We need 1,000 a year of the ring that seals the air cushion under a 54 g indoor racing hovercraft and takes its knocks against walls. It is fixed under a flat deck. From midway between the lift fans, y to the bow, in mm, the deck's edge is a 40 radius bow centred at y 22 and cut flat at y 61, sides at x ±40 back to y −29, then a taper to ±32 at y −67, with a stern recess 41 wide and 3.5 deep. Two fan ducts of 17 radius hang through at (±20, 0), and their motors' sockets end 15 below the deck's underside. Nuts at (±13, 48) are tightened from below with a 4 mm nut driver, about 7 across outside. A lead with a plug 5 x 2.9 runs from the cushion to the recess. The fans give about 105 Pa on 3.8 V and 83 Pa on 3.3 V, to which the cell sags at half charge, and the mass centre lies about 11 behind the datum.

Seal and bumper can be one piece if it is soft, so I rout a ring from EVA foam sheet. It is 16 mm high, which keeps the motors' sockets 1 mm off the floor. It stands 0.5 mm outside the deck at the bow and sides, so foam meets the wall there before the plate does. Across the stern it is flush with the deck and doesn't shield the plate. That misses the brief: the foam's stern edge must move 0.5 mm aft, to y −67.5, while the deck's stays at −67.

The chamber inside has about 66 cm². Lifting 0.53 N takes 80 Pa there, against the 105 Pa available on 3.8 V. The 83 Pa at half charge still lifts it, but with only about 3% in hand. The side wall is 8.5 mm forward of the fans and 6 mm aft of them. Reliefs of 17.3 mm radius clear the ducts and leave only 3.2 mm of foam beside them, which is the weak spot.

The bow stays solid for 16.5 mm. With a wall as thin as the sides there, the cushion's centre would move further ahead of the mass centre and lift the bow. Two wells, 8 mm wide, let the driver reach the nuts. A groove 5 x 3 mm across the top of the stern wall passes the lead and its plug.

CAD program (CadQuery, mm):

```python
"""Hull."""

import cadquery as cq

SIDES = (-1, 1)  # port, starboard
HULL_H = 16
HALF_BEAM = 40
BOW_Y = 22  # centre of the bow's arc
STEM_Y = 61
SHOULDER_Y = -29
STERN_Y = -67
HALF_STERN = 32
SHOULDER_R = 20
STERN_R = 3.5
RECESS_W = 41
RECESS_Y = -63.5
FENDER = 0.5  # the foam stands proud of the deck's sides
HULL_WALL = 8  # from the deck's edge to the air chamber, ahead of the lift fans
AFT_WALL = 5.5  # the same, aft of them
CHAMBER_FRONT_Y, CHAMBER_AFT_Y = 45, -58.5  # the solid bow keeps the cushion's centre aft, near the centre of mass
NUT_WELL_D = 8  # way of a nut driver to the camera mount's nuts
FOAM_CORNER_R = 2.6  # inside corners of the routed foam
DUCT_RELIEF_R = 17.3
GROOVE_W, GROOVE_H = 5, 3  # passes the tail light's lead with its plug
LIFT_X = 20
CAMERA_Y = 48
EAR_X = 13


def fillet_corners(body, x, y, r):
    """Round the pair of upright edges at (-x, y) and (x, y)."""
    return (
        body.edges("|Z")
        .filter(lambda e: abs(abs(e.Center().x) - x) < 0.01 and abs(e.Center().y - y) < 0.01)
        .fillet(r)
    )


def round_fronted(side, front_y):
    """A block with the given side, mirrored to port, and an arc across its front."""
    x, y = side[0]
    return (
        cq.Workplane("XY")
        .moveTo(-x, y)
        .threePointArc((0, front_y), (x, y))
        .polyline(side[1:] + [(-px, py) for px, py in reversed(side)], includeCurrent=True)
        .close()
        .extrude(HULL_H)
    )


def plan(proud, corner_r):
    """Round bow, straight sides, tapered quarters and a recessed transom."""
    beam = HALF_BEAM + proud
    side = [(beam, BOW_Y), (beam, SHOULDER_Y), (HALF_STERN + proud, STERN_Y), (RECESS_W / 2, STERN_Y), (RECESS_W / 2, RECESS_Y)]
    outline = round_fronted(side, BOW_Y + beam).cut(
        cq.Workplane("XY")
        .box(beam, beam, HULL_H, centered=(True, False, False))
        .translate((0, STEM_Y + proud, 0))
    )
    outline = fillet_corners(outline, *side[1], SHOULDER_R)
    outline = fillet_corners(outline, *side[2], STERN_R)
    outline = fillet_corners(outline, *side[3], 0.8)
    return fillet_corners(outline, *side[4], corner_r)


MOUNT_BOLTS = [(s * EAR_X, CAMERA_Y) for s in SIDES]


def chamber():
    """The air cushion, eased round the lift ducts and the camera mount's nuts."""
    beam, aft_beam = HALF_BEAM - HULL_WALL, HALF_BEAM - AFT_WALL
    bow_y = CHAMBER_FRONT_Y - beam
    taper = (HALF_BEAM - HALF_STERN) / (SHOULDER_Y - STERN_Y)
    shoulder, quarter = (aft_beam, SHOULDER_Y), (aft_beam - taper * (SHOULDER_Y - CHAMBER_AFT_Y), CHAMBER_AFT_Y)
    side = [(beam, bow_y), (beam, 0), (aft_beam, 0), shoulder, quarter]
    room = round_fronted(side, CHAMBER_FRONT_Y)
    room = fillet_corners(room, *shoulder, SHOULDER_R)
    room = fillet_corners(room, *quarter, STERN_R)
    ducts = (
        cq.Workplane("XY")
        .pushPoints([(s * LIFT_X, 0) for s in SIDES])
        .circle(DUCT_RELIEF_R)
        .extrude(HULL_H)
    )
    nut_wells = (
        cq.Workplane("XY")
        .pushPoints([(x, y - NUT_WELL_D / 2) for x, y in MOUNT_BOLTS])
        .slot2D(2 * NUT_WELL_D, NUT_WELL_D, 90)
        .extrude(HULL_H)
    )
    return room.union(ducts).union(nut_wells)


groove = (
    cq.Workplane("XY")
    .box(GROOVE_W, 2 * HULL_WALL, GROOVE_H, centered=(True, True, False))
    .translate((0, (RECESS_Y + CHAMBER_AFT_Y) / 2, HULL_H - GROOVE_H))
)

result = plan(FENDER, FOAM_CORNER_R).cut(chamber()).cut(groove)
```
